This is the rear wall of the electronics box on a mobile robot, and also its switch panel. Datum: the middle of the wall's lower edge, on its outer face; left is the robot's left.

The box's side sheets have outer faces 422 mm apart and end 3 mm ahead of the datum face. Along its lower edge each is folded out to a lip 14 mm wide, whose bend reaches 3 mm up. The wall is joined to them for good. A lid lies 134 mm up, held by two M5 screws 90 mm each side and 19 mm forward.

Panel units, all 83 mm up:
- battery switch, 80 mm to the right: body 58 mm, four M5 on a 55 mm square;
- stop button in the middle and charge socket 90 mm to the left, both for standard 22 mm panel holes.

A lead leaves 60 mm to the left, 22 mm up, through a grommet for a 24 mm hole. The electronics give off about 20 W. People hit the stop button hard, say with 100 N. Ten boxes a year, used indoors.

The wall has to locate the sides, hold up the lid's rear edge and stand a blow on the stop button. One folded sheet of 1.5 mm 5052-H32 does all three. It can be welded to the sides and coated with the box.

At each end a flange 28 mm deep laps round the outside of the side sheet. It sets the box's width and gives the weld an overlap. The flanges stop short of the top and bottom edges, so they stay clear of the upper bend and, by 1 mm, of the bends of the sides' lips. Along the top a 32 mm ledge folds forward. It carries the lid on two rivet nuts and stiffens the wall 51 mm above the stop button.

The laser cuts a 59 mm hole for the switch, with four 7 mm holes for its M5 rivet nuts, two panel holes of 22.3 mm and the 24 mm lead hole. Ten slots of 60 x 6 mm, five near each side, let the heat out.

CAD program (build123d, mm):

```python
"""Box back. Rear wall, lapped round both sides. It has the master switch's hole, two 22 mm panel holes and vents.
Drawn where it stands on the robot: the brief's datum is at (0, 335, 342), x points left, y to the rear and z up."""

from math import acos, sin, tan
from build123d import *

LEFT, RIGHT, BACK, FRONT, UP, DOWN = (Vector(v) for v in ((1, 0, 0), (-1, 0, 0), (0, 1, 0), (0, -1, 0), (0, 0, 1), (0, 0, -1)))
SIDES = (1, -1)
CUT = Mode.SUBTRACT
RIVET_NUT = {3: (5, 8), 5: (7, 9), 6: (9, 11)}  # body, length as set
PLUG_GROMMET = 24
SKIN = 1.5
BOX_W = 422
BOX_BACK = 335
BOX_LOW = 342
DECK_Z = 476
BOX_INSIDE = BOX_W - 2 * SKIN
VALLEY = (45, DECK_Z)
LEDGE = 32
BOX_LAP = 28
DECK_SCREWS = [(x, y) for x in (-90, 90) for y in (VALLEY[0] + 19, BOX_BACK - 19)]
PANEL_HOLE, PANEL_Z, PANEL_X = 22.3, 425, {"Stop button": 0, "Charge socket": 90}
MASTER_X = -80
MASTER_D = 58
MASTER_HOLES = 55


def frame(origin, z=UP, x=None):
    return Location(Plane(origin, z_dir=z) if x is None else Plane(origin, x_dir=x, z_dir=z))


MASTER_AT = frame((MASTER_X, BOX_BACK, PANEL_Z), BACK, LEFT)


def outline(corners):
    """A face through corners (u, v) or (u, v, radius)."""
    at = [Vector(c[0], c[1]) for c in corners]
    ends, arcs = [], []
    for k, corner in enumerate(corners):
        r = corner[2] if len(corner) > 2 else 0
        a, b = ((at[i % len(at)] - at[k]).normalized() for i in (k - 1, k + 1))
        half = acos(a.dot(b)) / 2
        ends.append((at[k] + a * (r / tan(half)), at[k] + b * (r / tan(half))))
        arcs.append(r and Edge.make_three_point_arc(ends[k][0], at[k] + (a + b).normalized() * (r / sin(half) - r), ends[k][1]))
    edges = []
    for k, arc in enumerate(arcs):
        start, end = ends[k][1], ends[(k + 1) % len(at)][0]
        edges += [arc] * bool(arc) + ([Edge.make_line(start, end)] if (end - start).length > 1e-6 else [])
    face = Face(Wire(edges))
    return face if face.normal_at().Z > 0 else -face


def folded(path, t):
    """Corners of a sheet of thickness t, bent at radius t, that lies to the left of the path."""
    at = [Vector(p) for p in path]
    runs = [(b - a).normalized() for a, b in zip(at, at[1:])]
    near, far = [], []
    for p, a, b in zip(at, [runs[0], *runs], [*runs, runs[-1]]):
        turn = a.cross(b).Z
        q = p + UP.cross(a + b) * (t / (1 + a.dot(b)))
        radii = (0, 0) if abs(turn) < 1e-9 else (2 * t, t) if turn > 0 else (t, 2 * t)
        near.append((p.X, p.Y, radii[0]))
        far.append((q.X, q.Y, radii[1]))
    return near + far[::-1]


def rounded(u, v, r=0):
    return [(u[0], v[0], r), (u[1], v[0], r), (u[1], v[1], r), (u[0], v[1], r)]


def both(size):
    return -size / 2, size / 2


def grid(pitch, at=(0, 0)):
    return [(at[0] + i * pitch[0] / 2, at[1] + j * pitch[1] / 2) for i in SIDES for j in SIDES]


def prism(axis, corners, span, mode=Mode.ADD):
    """An outline extruded along x (corners as y, z), y (x, z) or z (x, y) over a span."""
    low, high = sorted(span)
    plane = {"x": Plane.YZ.offset(low), "y": Plane.XZ.offset(-high), "z": Plane.XY.offset(low)}[axis]
    add(extrude(plane * outline(corners), high - low, dir=plane.z_dir, mode=Mode.PRIVATE), mode=mode)


def turned(corners, mode=Mode.ADD):
    """An outline (radius, z) revolved about z."""
    add(revolve(Plane.XZ * outline(corners), Axis.Z, mode=Mode.PRIVATE), mode=mode)


def bores(starts, along, d, depth, lead=0):
    """Holes from their mouths, with a lead-in."""
    with Locations(*[frame(start, along) for start in starts]):
        if lead:
            turned([(0, 0), (d / 2 + lead, 0), (d / 2, lead), (d / 2, depth), (0, depth)], CUT)
        else:
            Cylinder(d / 2, depth, align=(Align.CENTER, Align.CENTER, Align.MIN), mode=CUT)


def level(spots, z):
    return [(x, y, z) for x, y in spots]


REAR_PORT = (60, 364)
MASTER_SCREWS = grid((MASTER_HOLES, MASTER_HOLES))

half, lap = BOX_W / 2 + SKIN, BOX_BACK - BOX_LAP
with BuildPart() as part:
    prism("x", folded([(BOX_BACK, BOX_LOW), (BOX_BACK, DECK_Z), (BOX_BACK - LEDGE, DECK_Z)], SKIN), both(BOX_INSIDE))
    prism("z", folded([(half, lap), (half, BOX_BACK), (-half, BOX_BACK), (-half, lap)], SKIN), (BOX_LOW + 4, DECK_Z - 8))
    with Locations(MASTER_AT):
        bores([(0, 0, 0)], DOWN, MASTER_D + 1, SKIN)
        bores(level(MASTER_SCREWS, 0), DOWN, RIVET_NUT[5][0], SKIN)
    bores([(x, BOX_BACK, PANEL_Z) for x in PANEL_X.values()], FRONT, PANEL_HOLE, SKIN)
    bores(level(DECK_SCREWS[1::2], DECK_Z), DOWN, RIVET_NUT[5][0], SKIN)
    bores([(REAR_PORT[0], BOX_BACK, REAR_PORT[1])], FRONT, PLUG_GROMMET, SKIN)
    with Locations([(s * 160, 0, z) for s in SIDES for z in range(380, 450, 16)]):
        prism("y", rounded(both(60), both(6), 3), (BOX_BACK - SKIN, BOX_BACK), CUT)

result = part.part
```
